Design the drum that lowers a 70 g seismometer from the rover on a 1 mm cord. It bolts to the horn of a servo that lies on its side.

Datum is the horn's face on the servo's axis. The horn is a 20 mm disc with two M2 threads, 7 mm either side of the axis; the screws are M2x12 and may enter it by 4 mm. The cord must leave at 12 mm radius and 4 mm from the horn's face, straight down into a guide eye. No part of the eye is nearer to the axis than 16 mm.

The cord pays out 132 mm, and three more turns stay on the drum. It must lie in one layer, so that travel follows the servo's angle. If the winch jams, the servo pulls 108 N. The cord's end needs an anchor. Dry, dusty surroundings; two rovers a year, one drum each.

One layer fixes the width. The 132 mm of travel is 1.75 turns at 12 mm radius, and with three dead turns that makes 4.75. The 1 mm cord moves along by its own width in each turn, so it needs 4.75 + 1 = 5.75 mm. Flanges of 1.5 mm would leave only 5 mm between them, 0.75 mm too little, and the last turn would climb onto the others as the seismometer comes up. Both flanges are therefore 1 mm thick, which opens the groove to 6 mm. The drum is 8 mm wide in all, with the groove's middle 4 mm from the horn. The M2x12 screws pass through 8 mm and enter the horn by 4.

The core has 11.5 mm radius, so the cord's centre runs at 12. The flanges reach 15 mm, 2.5 mm above the cord and 1 mm clear of the eye.

I turn it from acetal, which is light and smooth on the cord. The end is knotted through two 1.5 mm holes in the flange beside the horn, at 12.5 mm radius, outside the horn's edge. Three dead turns at a friction of 0.2 cut a 108 N pull to about 2.5 N at the knot.

The model, in CadQuery:

```python
"""Winch drum."""

from math import cos, radians, sin
import cadquery as cq

HORN_R = 7
WINCH_R = 12
WINCH_W = 8


def polar(r, angle):
    return r * cos(radians(angle)), r * sin(radians(angle))


WINCH_DRUM = (WINCH_R - 0.5, WINCH_R + 3, 1)  # core, flange radius, flange thickness
CORD_HOLES = [polar(WINCH_R + 0.5, 90 + a) for a in (-12, 12)]  # the cord's end is knotted through these, behind three dead turns

core, rim, t = WINCH_DRUM
part = (
    cq.Workplane("XZ")
    .polyline([(2, 0), (rim, 0), (rim, -t), (core, -t), (core, t - WINCH_W), (rim, t - WINCH_W), (rim, -WINCH_W), (2, -WINCH_W)])
    .close()
    .revolve(360, (0, 0, 0), (0, 1, 0))
)
horn_holes = cq.Workplane("XY").pushPoints([(-HORN_R, 0), (HORN_R, 0)]).circle(2.4 / 2).extrude(-WINCH_W)
cord_holes = cq.Workplane("XY").pushPoints(CORD_HOLES).circle(1.5 / 2).extrude(-t)

result = part.cut(horn_holes).cut(cord_holes)
```
